- Holds an inductive sensor that watches the edge of a turning steering lever.
- Datum: the steering axis, and the top of the steel deck that this part is welded to.
- Target: a vane 8 mm thick, its edge 42 mm from the axis and its middle 26 mm above the deck.
- Sensor: M12 × 1 body, 50 mm long, pointing at the axis; range 4 mm, working gap 2 mm. The gap must be settable after welding.
- At full lock the lever's arm comes to 36 mm beside the sensor's axis, measured 56 mm out from the steering axis; further out it stays clear of that.
- Load: the sensor's own 30 g, and knocks of about 100 N from hands and tools during service.
- Quantity: 300 a year.

The sensor has to stand 26 mm above the deck and move along its own axis for setting. A small upright plate does this without a fold or a slot: 30 mm wide, 42 mm high and 6 mm thick, laser-cut from S235 and welded along its foot.

The hole is tapped M12 × 1. One turn of the sensor moves it 1 mm, so the 2 mm gap is easily set, and a thin nut then locks it. Six millimetres of plate give six threads.

Half the width is 15 mm. With the plate standing 56 mm from the steering axis, that leaves 21 mm to the lever's arm at full lock. Round the thread 9 mm of steel remain at the sides and 10 mm above. A knock of 100 N at the top gives 100 × 42 / 180 = 23 MPa at the foot. The upper corners are rounded 6 mm.

The part in FreeCAD (millimetres):

```python
"""Sensor bracket, drawn lying flat: y = 0 is the foot on the deck, y points up from it, and the face on z = 0 stands toward the steering axis, 56 mm from it."""

import FreeCAD as App
import Part
from FreeCAD import Vector

PLATE = 10
CHANNEL_H = 50
CHANNEL_Z = 214
DECK_Z = CHANNEL_Z + CHANNEL_H
DECK_TOP = DECK_Z + PLATE
FORK_T = 8
HOUSING_TOP = 295
SHIM_T = 1
LEVER_Z = HOUSING_TOP + SHIM_T
SENSOR_BRACKET = (30, 42, 6)
SENSOR_D = 12

CORNER_SENSOR_Z = LEVER_Z + FORK_T / 2

width, height, thickness = SENSOR_BRACKET
bracket = Part.makeBox(width, height, thickness, Vector(-width / 2, 0, 0))
top_corners = [
    e for e in bracket.Edges
    if abs(e.CenterOfMass.y - height) < 1e-6 and abs(e.CenterOfMass.z - thickness / 2) < 1e-6
]
bracket = bracket.makeFillet(thickness, top_corners)
bracket = bracket.cut(Part.makeCylinder(SENSOR_D / 2, thickness, Vector(0, CORNER_SENSOR_Z - DECK_TOP, 0)))

result = bracket
Part.show(result)
```
